If the lever that moves a tool-change arm ever lets go, the arm must not slide out of its drive and fall. We need a stop on the inner end of the arm's shaft.

The shaft hangs vertically. Its upper end is a flat-faced spline, Ø33.8 over the teeth, with a central M8 thread. It slides in a turret whose internal spline measures 28 inside and 34 outside. Above that spline the turret opens to a smooth Ø36 bore, 94 mm deep, into which your part dips on each stroke. At full stroke the shaft's end is still 0.3 mm short of the spline's upper face, so the stop never touches in normal work. At rest the shaft's end stands 115 mm higher: 21 mm above the turret, and 14.7 mm under a fixed cover.

Arm, shaft and two tools weigh about 30 kg. Oil splashes everywhere. 600 a year.

A thick washer under one M8 screw does the job. It goes on last, once the shaft has been pushed through the turret.

Its outside is 34.9: wider than the spline's 34, so it lands on the whole upper face of the internal teeth, and 0.55 mm clear all round in the Ø36 bore, which also lets oil pass. The 8.4 hole fits the screw. With the screw's 8 mm head the stop stands 13 mm high, which leaves 1.7 mm under the cover at rest.

When it stops the arm, the teeth push up near its rim while the screw head holds its middle. The resting load is only 30 × 9.81 = 294 N. I make it 5 mm thick, in C45, to stay flat under that with a large reserve for a jolt. A fall through the full stroke would hit much harder and has to be tested. It is turned from bar and parted off, with no other features.

The part in FreeCAD (millimetres):

```python
"""Stop washer. On the spline's end: it meets the turret just past the full stroke."""

import FreeCAD as App
import Part
from FreeCAD import Vector

inside = 8.4
outside = 34.9
width = 5

ring = Part.makeCylinder(outside / 2, width)
ring = ring.cut(Part.makeCylinder(inside / 2, width))

result = ring
Part.show(result)
```
